- Links an air piston to two opposed gripper jaws: 5.25 mm of stroke toward the front opens them, the return closes them.
- Heights from the gripper's front face, jaws closed.
- Guides in the body: a 23.98 mm bore from 2 to 12.6, and a 9.98 mm bore from 13.4 to 19.75, interrupted by an O-ring gland at 16.45 to 18.95.
- Jaw keys, one each side: T-head 7.6 mm wide and 2.4 thick, neck 2.8 mm, sloping outward at 38.7° to the axis. The head's inner face is about 2.8 mm from the axis at height 7.55; the key ends at 10.96.
- Piston: front face at 25, with a 9.96 mm pilot 1.2 deep, then a blind M6 × 0.75 thread 8 mm deep. Tightened to 2 N m.
- 508 N pull, 563 N push; one blocked jaw may take it all.
- Greased, oil-free air. 1,500 needed yearly.

Side load from a blocked jaw reaches 563 / 0.8 = 704 N without friction, so head and shank must share one axis. They are one turned piece of 420 stainless, air-hardened, with both diameters ground in one holding.

- The head is 23.925 mm across and 4.75 mm high, the shank 9.925 mm. Each has 0.05 mm of play.
- Two slanted T-slots, 8 × 2.5 mm with a 4 mm throat, take the keys. They stay as milled and hardened, since a wheel can't reach under the lips.
- If one jaw takes the whole 508 N pull, its two 2.5 mm lips carry 508 / 2 / sin 38.7° = 407 N each, 1.1 mm out: 407 × 1.1 / (4.37 × 2.5² / 6) = 98 MPa.
- A 1 mm neck behind the head lets the grinding wheel run out, and stops 0.1 mm short of the guide's land when closed.
- The shank's tip tapers to pass the O-ring. Its shoulder seats in the piston, ahead of an M6 × 0.75 stud.
- Two 3 mm pin holes in the head hold the rod during tightening.

The part in build123d (millimetres):

```python
"""Wedge rod. Its origin is on the axis at the wedge's tip, 7.55 mm behind the gripper's front face with the jaws closed; +z runs toward the piston.

WEDGE_Z and PISTON_Z count from the jaws' own faces, which stand 3 mm ahead of the gripper's front face.
"""

from math import atan, cos, degrees, radians, sin, tan
from build123d import *

ROD_D = 10
JAW_STROKE = 4  # rated
RATIO = 0.8  # of a jaw's travel to the piston's
LOST_TRAVEL = 0.25  # of the piston: takes up the play of keys and guides
STROKE = JAW_STROKE / RATIO + LOST_TRAVEL
SLOPE = degrees(atan(RATIO))  # of the wedge, to the axis
EDGE = 0.3  # broken edges and lead-ins
POINT = 140  # drill point
COAT_UM = 25
COAT_ROOM = COAT_UM / 1000
RUN_PLAY = 0.05  # left once the body's bores are anodised
GUIDE_PLAY = RUN_PLAY + COAT_ROOM
POCKET_D = 24
FLOOR = 19.75  # of the cylinder
LEAD_ANGLE = 30
COVER_T = 2
JAW_PROUD = 3
NOSE_GAP = 0.3
NOSE_LOW = JAW_PROUD + COVER_T + NOSE_GAP
WEDGE_FOOT = 2.7  # distance of the T-slot's floor from the axis at the wedge's tip
TEE_W, TEE_T = 8, 2.5
THROAT_W, LIP_T = 4, 2.5
WEDGE_D, WEDGE_H = POCKET_D - GUIDE_PLAY, 4.75
WEDGE_Z = NOSE_LOW + STROKE  # its tip with the jaws closed
HOLD_D, HOLD_DEPTH, HOLD_PCD = 3, 3, 16  # two pins clock the rod as it goes in, and hold it while the piston is tightened
ROD_FIT_D = ROD_D - GUIDE_PLAY
ROD_NECK_D, ROD_NECK_L = 9.4, 1  # run-out for the grinding wheel
ROD_TIP = 0.5  # leads it through its seal
STUD_M = 6
STUD_L = 6.8
STUD_LEAD = 0.5
RELIEF_D, RELIEF_L = 4.9, 1.2
PISTON_Z = JAW_PROUD + FLOOR + STROKE
PILOT_DEPTH = 1.2
SHOULDER = PISTON_Z + PILOT_DEPTH - WEDGE_Z  # of the rod, from the wedge's tip
ROD_L = SHOULDER + STUD_L
HOLD_HOLES = [(HOLD_PCD / 2, 0), (-HOLD_PCD / 2, 0)]


def slant(y, z):
    """The plane across a wedge key, through (0, y, z): its x is the width, its y the depth away from the axis."""
    return Plane(origin=(0, y, z), x_dir=(1, 0, 0), z_dir=(0, sin(radians(SLOPE)), cos(radians(SLOPE))))


def point_length(d):
    return d / 2 / tan(radians(POINT / 2))


def drilled(d, depth, sized=None, lead=0.0, pointed=True):
    """A hole from z = 0 downward, with its tapped or reamed length (size, depth) and its lead-in."""
    r = (sized[0] if sized else d) / 2
    outline = [(0, 0), (r + lead, 0)] + [(r, -lead)] * bool(lead)
    if sized:
        outline += [(r, -sized[1]), (d / 2, -sized[1])]
    outline += [(d / 2, -depth), (0, -depth - point_length(d) * pointed)]
    with BuildPart(mode=Mode.PRIVATE) as hole:
        with BuildSketch(Plane.XZ):
            Polygon(*outline, align=None)
        revolve(axis=Axis.Z)
    return hole.part


def rim(part, d, z):
    """The round edge of that diameter at that height."""
    return [e for e in part.edges().filter_by(GeomType.CIRCLE) if abs(2 * e.radius - d) < 1e-3 and abs(e.arc_center.Z - z) < 1e-3]


hold_hole = drilled(HOLD_D, HOLD_DEPTH, lead=EDGE)
with BuildPart() as rod:
    with BuildSketch(Plane.XZ):
        for d, low, high in ((WEDGE_D, 0, WEDGE_H), (ROD_NECK_D, 0, SHOULDER - ROD_TIP), (RELIEF_D, 0, ROD_L), (STUD_M, SHOULDER + RELIEF_L, ROD_L)):
            with Locations((0, low)):
                Rectangle(d / 2, high - low, align=Align.MIN)
        Polygon((0, WEDGE_H + ROD_NECK_L), (ROD_FIT_D / 2, WEDGE_H + ROD_NECK_L), (ROD_FIT_D / 2, SHOULDER - ROD_TIP),
                (ROD_FIT_D / 2 - ROD_TIP * tan(radians(LEAD_ANGLE)), SHOULDER), (0, SHOULDER), align=None)
    revolve(axis=Axis.Z)
    chamfer(rim(rod, STUD_M, ROD_L), STUD_LEAD)
    chamfer(rim(rod, WEDGE_D, 0) + rim(rod, WEDGE_D, WEDGE_H), EDGE)
    # Two slanted faces, each with its T-slot
    with BuildSketch(slant(WEDGE_FOOT, 0)):
        Rectangle(TEE_W, TEE_T, align=(Align.CENTER, Align.MIN))
        Rectangle(THROAT_W, TEE_T + LIP_T, align=(Align.CENTER, Align.MIN))
        with Locations((0, TEE_T + LIP_T)):
            Rectangle(WEDGE_D, WEDGE_D, align=(Align.CENTER, Align.MIN))
    waste = extrude(amount=WEDGE_D / 2, both=True, mode=Mode.SUBTRACT)
    mirror(waste, Plane.XZ, mode=Mode.SUBTRACT)
    with Locations(*[Location((x, y, 0), (180, 0, 0)) for x, y in HOLD_HOLES]):
        add(hold_hole, mode=Mode.SUBTRACT)

result = rod.part
```
